Three Hall latches must face a ring magnet on a motor shaft and turn together by 3° each way when the timing is set. Design what holds them on their ring-shaped circuit board. Heights count from the board's face, angles from the middle latch; sizes in mm.

- Latches: 4.1 wide, 3 high, 1.6 thick, at -30°, 0 and 30°, radius 16.45, tops at height 7.4.
- Magnet: 27 across, from height 3.9 to 7.9, turning at 4,000 rpm. Loose leads must never touch it.
- Pivot: a fixed boss, 27 across, up to height 1.9.
- Board: 1.6 thick, bore 28, with 1.7 holes at ±15°, radius 17.3. Two M2.5 screws come through it at ±90°, radius 22, and reach height 3.9.
- Five 1 mm leads pass side by side at 170°, radius 20.5, under a 2.5 mm cable tie. The tie passes through two slots in the board, 1.4 x 3.2, at radii 17.2 and 23.8.

Coil joints begin at height 9. 1,500 a year.

Pockets, pivot and guard have to keep their places to each other, which one moulding in PA6-GF30 V0 does. It parts on the face that lies on the board.

A pilot ring with a 27.2 bore, 2 high, turns on the boss. Above it the bore opens to 28.6, which leaves 0.8 round the magnet. The wall goes on up to 8.3 and keeps the leads away from it.

The latches stand in three pockets, open towards the board, with 0.45 of play and 1° of draft. Their faces end up about 2.15 from the magnet.

Two pegs, 1.5 across, set the holder on the board. Ears 7 across and 5 high stand over the screws, with 3.5 mm holes for heat-set M2.5 inserts, since thread in plastic would wear when the timing is reset. A flat saddle, 1.5 thick, carries the leads, with a slot for the cable tie.

CAD program (CadQuery, mm):

```python
"""Sensor holder. Turns on the fixed boss, carries the latches and the timing screws' threads, and walls the sensor magnet in."""

from math import cos, radians, sin, tan
import cadquery as cq

EDGE_BREAK = 0.3
BOSS_D = 27
SLOTS = 12
SLOT_ANGLE = 360 / SLOTS
DRAFT = 1
PHASES = 3
HALL_R = 16.45
HALL_W = 4.1
HALL_T = 1.6
HALL_TOP = 7.4
PILOT_PLAY, PILOT_H = 0.2, 2  # the holder turns on the fixed boss
GUARD_BORE, GUARD_D = 28.6, 31.6  # the holder's wall between the sensor magnet and the leads
HOLDER_OUT, HOLDER_ARC, HOLDER_T = 19, 88, 1.5
POCKET_PLAY, POCKET_WALL = 0.45, 0.9
HOLDER_PEG_R = 17.3
HOLDER_PEG_D = 1.5
BOARD_T = 1.6
BOARD_SCREW_R = 22
BOARD_SCREW_ANGLE = 90
INSERT_D = 3.5
EAR_D = 7
EAR_H = 5
HEADER_R = 20.5
HEADER_POLES = 5
ANCHOR_ANGLE, ANCHOR_W, STRAP_SLOT = 170, 6, (1.4, 3.2, 0.5)  # where the Hall leads are tied down
HALL_LANE = 1.05
HALL_RIBBON = HEADER_POLES * HALL_LANE


def polar(radius, angle):
    return radius * cos(radians(angle)), radius * sin(radians(angle))


HOLDER_PEGS = [polar(HOLDER_PEG_R, side * SLOT_ANGLE / 2) for side in (-1, 1)]
EARS = [polar(BOARD_SCREW_R, side * BOARD_SCREW_ANGLE) for side in (-1, 1)]
STRAP_RADII = [HEADER_R + side * (HALL_RIBBON + STRAP_SLOT[0]) / 2 for side in (-1, 1)]


def turned(*profile):
    """The body of revolution about Z with these (radius, z) corners."""
    return cq.Workplane("XZ").polyline(profile).close().revolve(360, (0, 0, 0), (0, 1, 0))


def sector(inner, outer, arc):
    """A part of a ring, centred on +X."""
    return (
        cq.Workplane("XY")
        .moveTo(*polar(inner, -arc / 2))
        .lineTo(*polar(outer, -arc / 2))
        .threePointArc((outer, 0), polar(outer, arc / 2))
        .lineTo(*polar(inner, arc / 2))
        .threePointArc((inner, 0), polar(inner, -arc / 2))
        .close()
    )


def holder_pockets():
    return (
        cq.Workplane("XY")
        .polarArray(HALL_R, -SLOT_ANGLE, SLOT_ANGLE, PHASES, fill=False)
        .rect(HALL_T + POCKET_PLAY, HALL_W + POCKET_PLAY)
        .extrude(HALL_TOP, taper=DRAFT)
    )


top, lean = HALL_TOP + POCKET_WALL, tan(radians(DRAFT))
pilot, bore, guard = (BOSS_D + PILOT_PLAY) / 2, GUARD_BORE / 2, GUARD_D / 2

ear_arms = (
    cq.Workplane("XY")
    .polarArray((bore + BOARD_SCREW_R) / 2, -BOARD_SCREW_ANGLE, 2 * BOARD_SCREW_ANGLE, 2, fill=False)
    .rect(BOARD_SCREW_R - bore, EAR_D - 1)
    .extrude(HOLDER_T)
)

strap_slot = (
    cq.Workplane("XY")
    .rect(STRAP_SLOT[0], STRAP_SLOT[1])
    .extrude(HOLDER_T)
    .edges("|Z")
    .fillet(STRAP_SLOT[2])
    .translate((STRAP_RADII[0], 0, 0))
)
saddle_end = HEADER_R + HALL_RIBBON / 2
saddle = (  # saddle for the leads
    cq.Workplane("XY")
    .moveTo((bore + saddle_end) / 2, 0)
    .rect(saddle_end - bore, ANCHOR_W)
    .extrude(HOLDER_T)
    .cut(strap_slot)
    .rotate((0, 0, 0), (0, 0, 1), ANCHOR_ANGLE)
)

pocket_walls = (
    cq.Workplane("XY", origin=(0, 0, HOLDER_T))
    .polarArray(HALL_R, -SLOT_ANGLE, SLOT_ANGLE, PHASES, fill=False)
    .rect(HALL_T + POCKET_PLAY + 2 * POCKET_WALL, HALL_W + POCKET_PLAY + 2 * POCKET_WALL)
    .extrude(top - HOLDER_T, taper=DRAFT)
)

ears = cq.Workplane("XY").pushPoints(EARS).circle(EAR_D / 2).extrude(EAR_H, taper=DRAFT)
inserts = cq.Workplane("XY").pushPoints(EARS).circle(INSERT_D / 2).extrude(EAR_H)
pegs = cq.Workplane("XY").pushPoints(HOLDER_PEGS).circle(HOLDER_PEG_D / 2).extrude(-BOARD_T)

holder = (
    turned((pilot, 0), (guard, 0), (guard - lean * top, top), (bore + lean * top, top), (bore, PILOT_H), (pilot, PILOT_H))
    .union(sector(bore, HOLDER_OUT, HOLDER_ARC).extrude(HOLDER_T))
    .union(ear_arms)
    .union(saddle)
    .union(pocket_walls)
    .cut(holder_pockets())
    .union(ears)
    .cut(inserts)
    .union(pegs)
    .faces("<Z")
    .edges()
    .chamfer(EDGE_BREAK)
)

result = holder
```
